Datum is the pivot of a drop-down door; y runs to the rear, z up. The plate lies flat inside a 1 mm side flange of the case's front wall and carries the door's 4 mm pivot pin at (0, 0).

- The flange starts at y = 5.5. It has holes for M3 screws at y = 9.5, z = 7, 21 and 141, and for M4 rack-ear screws at y = 9.5, z = 45, 90 and 160.
- A folding stay's 4 mm post, a sleeve nut for the uppermost M3 screw, stands at (9.5, 141) and is pulled with about 83 N, 1.5 mm inboard of the plate. The pivot takes about 40 N.
- The shut stay fills y = -4.1 to 4.1 from z = 34 to 145, in the plate's own plane.
- The open door's lower flange stands at y = 5 to 6, up to z = 3.5.
- Room: y up to 13.5, z up to 175, 2.5 mm thick.

Both sides of the case use it: 8,000 a year.

Threads and a pressed post need more than thin sheet, so the plate is 2 mm DC01 steel: four turns for M3, nearly three for M4. It is blanked, drilled and tapped, then zinc-plated. Being flat, with no countersinks, one shape serves both sides.

Most of the outline is a strap 8.6 wide. Its front edge at y = 4.7 clears the folded stay by 0.6, and its rear edge at 13.3 stays inside the room. The top ends 6 mm above the last ear thread.

At the bottom the plate reaches forward to an eye of 4.1 mm radius with a 4.2 bore, which leaves a 2 mm ring round the pin. Behind the eye the strap starts only at z = 4.5. The door's flange swings into that step, with 0.9 mm to the eye and 1.0 mm below the strap.

The post's hole is reamed to 4.0 for a press fit, which holds the post until its M3 screw ties it to the flange.

CAD program (CadQuery, mm):

```python
"""Hinge plate. Origin: the pivot; x here is the brief's y, to the rear, and y is its z, up. It carries the stay's post and the ear's threads. The door's lower flange swings round the eye and under the step."""

import cadquery as cq

T = 1  # sheet thickness and inside bend radius
R = 2 * T
FRONT = 21
COLUMN_Y = 15
DOOR_DEPTH = 10
PIVOT_Y = 5.5
PIVOT_Z = 38
HINGE_T = 2
JOURNAL = 4
EYE = JOURNAL / 2 + 0.1 + HINGE_T
EYE_BORE = JOURNAL + 0.2
HINGE_SCREW_Z, EAR_Z = (45, 59), (83, 128, 198)
STAY_Z = 179
HINGE_THREADS, EAR_THREADS = ([(COLUMN_Y - PIVOT_Y, z - PIVOT_Z) for z in row] for row in (HINGE_SCREW_Z, EAR_Z))
POST_HOLE = (COLUMN_Y - PIVOT_Y, STAY_Z - PIVOT_Z)

step, front, back, top = DOOR_DEPTH - PIVOT_Y, EYE + 0.6, FRONT - R - 0.2 - PIVOT_Y, EAR_THREADS[-1][1] + 6
plate = (
    cq.Workplane("XY")
    .moveTo(-EYE, 0)
    .threePointArc((0, -EYE), (EYE, 0))
    .lineTo(EYE, step)
    .lineTo(back, step)
    .lineTo(back, top)
    .lineTo(front, top)
    .lineTo(front, 26)
    .lineTo(-EYE, 8)
    .close()
    .extrude(HINGE_T)
    .edges("|Z and (>Y or >X)")
    .fillet(1.5)
)
for d, row in ((EYE_BORE, [(0, 0)]), (JOURNAL, [POST_HOLE]), (3, HINGE_THREADS), (4, EAR_THREADS)):
    plate = plate.faces(">Z").workplane(origin=(0, 0, 0)).pushPoints(row).hole(d)

result = plate
```
